- Carries both windings of a 630 VA, 400 V transformer, insulates them from the core, and holds seven terminals. 20,000 a year.
- Datum: centre limb's middle; z from the lower yoke's top. Sizes in mm.
- Core, earthed: limb 50 × 75; windows 25 wide, 75 high; upper yoke 75 deep, z 75 to 100, added last.
- Coil: wound on this part, at least 68 high and 21.5 thick in each window. Leads up to 5.5 thick rise to the terminals.
- Terminals: pushed in from above at 13.2 pitch, five in front (x ±26.4), two behind (x 0 and 13.2). Each rests at z 101.5. Its foot, 11.1 wide, lies 40.4 to 45.8 from the middle, and its barb catches outward under an edge at z 84.
- Load per terminal: 80 N down, 80 N outward.
- Windings reach 110 °C; EN 61558 applies.

Terminals on steel brackets would put earthed metal beside live metal, so the coil former carries them itself. It is moulded in PA6-GF30 V0: V0 resists flame, and the glass keeps it stiff when warm.

The tube's wall is about 2 to 2.6 mm thick, and its bore has 0.35 mm of play on the limb. Flanges of 3 mm leave 68.5 mm for the coil. They clear the outer limbs by 0.4 mm.

Two walls rise beside the upper yoke, 0.5 to 0.7 mm from its faces, and end 6 mm above it. They stand between the steel and the terminals. Each carries seven pockets, 11.6 mm wide at the top and open below, so that a barb can catch under the front wall.

Ribs between the pockets run down to the upper flange and out along it as gussets, which pass on the downward push. Slots 8 mm wide between them let the leads up.

Pockets and bore open vertically, so two slides form them, with 0.5° of draft.

CAD program (CadQuery, mm):

```python
"""Bobbin."""

from math import radians, tan
import cadquery as cq

DRAFT = 0.5
SLOPE = tan(radians(DRAFT))
STACK = 75
LIMB = 25
BOBBIN_H, FLANGE_T, FLANGE_X, FLANGE_Y, FLANGE_R = 74.5, 3, 49.6, 69, 6
BORE_PLAY, TUBE_X, TUBE_Y, TUBE_R = 0.35, 27.8, 40.2, 2.5
WALL_X, WALL_IN, WALL_OUT, WALL_TOP, WALL_R = 49, 38, 40.5, 106, 4.5
POCKETS, POCKET_WALL, RACK_Y, RACK_BOTTOM, RACK_TOP = 7, 1.6, 47.5, 84, 101.5
TOP_FLANGE_Y, TOP_FLANGE_R, GUSSET_Y, GUSSET_H, SLOT_W = 67, 8, 65, 3, 8
PITCH = 13.2
FRONT_POLES = [i * PITCH for i in range(-2, 3)]


def drafted_plan(x, y, radius):
    """A rounded rectangle whose long sides draw off toward both ends."""
    end = x - y * SLOPE
    points = [(end, -y), (x, 0), (end, y), (-end, y), (-x, 0), (-end, -y), (end, -y)]
    return cq.Sketch().polygon(points).vertices("<Y or >Y").fillet(radius)


def drafted_block(center, normal, width, height, length):
    """A block that draws in on all four sides along its length."""
    draw = 2 * length * SLOPE
    return (
        cq.Workplane(cq.Plane(center, (1, 0, 0), normal))
        .rect(width, height)
        .workplane(offset=length)
        .rect(width - draw, height - draw)
        .loft(ruled=True)
    )


def repeated(part, xs):
    """Copies of a part at each x."""
    shape = part.val()
    return cq.Workplane("XY").pushPoints([(x, 0) for x in xs]).eachpoint(lambda loc: shape.moved(loc))


def bobbin_bore():
    x, y = 2 * LIMB + BORE_PLAY, STACK + BORE_PLAY
    draw = BOBBIN_H * SLOPE
    return (
        cq.Workplane("XY")
        .rect(x + draw, y + draw)
        .workplane(offset=BOBBIN_H / 2)
        .rect(x, y)
        .workplane(offset=BOBBIN_H / 2)
        .rect(x + draw, y + draw)
        .loft(ruled=True)
    )


def bobbin_pockets():
    """The pockets of the +y rack, for the terminals' feet."""
    y0, y1 = WALL_OUT - 0.15, RACK_Y - POCKET_WALL + 0.15
    pocket = drafted_block(
        (0, (y0 + y1) / 2, RACK_TOP), (0, 0, -1), PITCH - POCKET_WALL, y1 - y0, RACK_TOP - RACK_BOTTOM
    )
    return repeated(pocket, [(i - (POCKETS - 1) / 2) * PITCH for i in range(POCKETS)])


rack_x, at_wall = (POCKETS * PITCH + POCKET_WALL) / 2, WALL_OUT - 0.5
rise = FLANGE_Y * SLOPE

bottom_flange = (
    cq.Workplane("YZ")
    .polyline([(0, 0), (FLANGE_Y, 0), (FLANGE_Y, FLANGE_T - rise), (0, FLANGE_T)])
    .close()
    .extrude(FLANGE_X, both=True)
    .intersect(cq.Workplane("XY").placeSketch(drafted_plan(FLANGE_X, FLANGE_Y, FLANGE_R)).extrude(BOBBIN_H))
)
top_flange = (
    cq.Workplane("YZ")
    .polyline([
        (0, BOBBIN_H - FLANGE_T),
        (FLANGE_Y, BOBBIN_H - FLANGE_T + rise),
        (FLANGE_Y, BOBBIN_H - (FLANGE_Y - WALL_OUT) * SLOPE),
        (WALL_OUT, BOBBIN_H),
        (0, BOBBIN_H),
    ])
    .close()
    .extrude(FLANGE_X, both=True)
    .intersect(
        cq.Workplane("XY").placeSketch(drafted_plan(FLANGE_X, TOP_FLANGE_Y, TOP_FLANGE_R)).extrude(2 * BOBBIN_H)
    )
)

# slots for the leads
slot_l = FLANGE_Y - RACK_Y
slot = drafted_block(
    (0, FLANGE_Y, BOBBIN_H),
    (0, -1, 0),
    SLOT_W + 2 * slot_l * SLOPE,
    4 * FLANGE_T + 2 * slot_l * SLOPE,
    slot_l,
)
top_flange = top_flange.cut(repeated(slot, FRONT_POLES))

wall = (
    cq.Workplane("XY", origin=(0, (WALL_IN + WALL_OUT) / 2, BOBBIN_H))
    .rect(2 * WALL_X, WALL_OUT - WALL_IN)
    .extrude(WALL_TOP - BOBBIN_H, taper=DRAFT)
    .faces(">Z")
    .edges("|Y")
    .fillet(WALL_R)
)

# ribs under the rack run out as gussets between the slots
rib = drafted_block(
    (0, at_wall, (BOBBIN_H + RACK_BOTTOM) / 2),
    (0, 1, 0),
    POCKET_WALL,
    RACK_BOTTOM - BOBBIN_H + 2,
    GUSSET_Y - WALL_OUT,
).cut(
    cq.Workplane("YZ")
    .polyline([
        (RACK_Y, RACK_TOP),
        (RACK_Y, BOBBIN_H + GUSSET_H),
        (GUSSET_Y, BOBBIN_H - 0.5),
        (GUSSET_Y, RACK_TOP),
    ])
    .close()
    .extrude(FLANGE_X, both=True)
)
ribs = repeated(rib, [(i - (POCKETS - 2) / 2) * PITCH for i in range(POCKETS - 1)])

rack = drafted_block(
    (0, at_wall, (RACK_BOTTOM + RACK_TOP) / 2),
    (0, 1, 0),
    2 * rack_x,
    RACK_TOP - RACK_BOTTOM,
    RACK_Y - at_wall,
)

# an angle rib under each end of the rack
angle_ribs = (
    cq.Workplane("XZ", origin=(0, at_wall, 0))
    .polyline([
        (rack_x - 8, BOBBIN_H - 1),
        (rack_x - 0.1, BOBBIN_H - 1),
        (rack_x - 0.1, RACK_BOTTOM + 0.5),
        (rack_x - POCKET_WALL, RACK_BOTTOM + 0.5),
        (rack_x - POCKET_WALL, BOBBIN_H + 2),
        (rack_x - 8, BOBBIN_H + 2),
    ])
    .close()
    .extrude(-2.5)
    .mirror("YZ", union=True)
)

half = (
    top_flange.union(bottom_flange)
    .union(wall)
    .union(ribs)
    .union(rack)
    .union(angle_ribs)
    .cut(bobbin_pockets())
)

bobbin = (
    half.mirror("XZ", union=True)
    .union(cq.Workplane("XY").placeSketch(drafted_plan(TUBE_X, TUBE_Y, TUBE_R)).extrude(BOBBIN_H))
    .cut(bobbin_bore())
)

result = bobbin
```
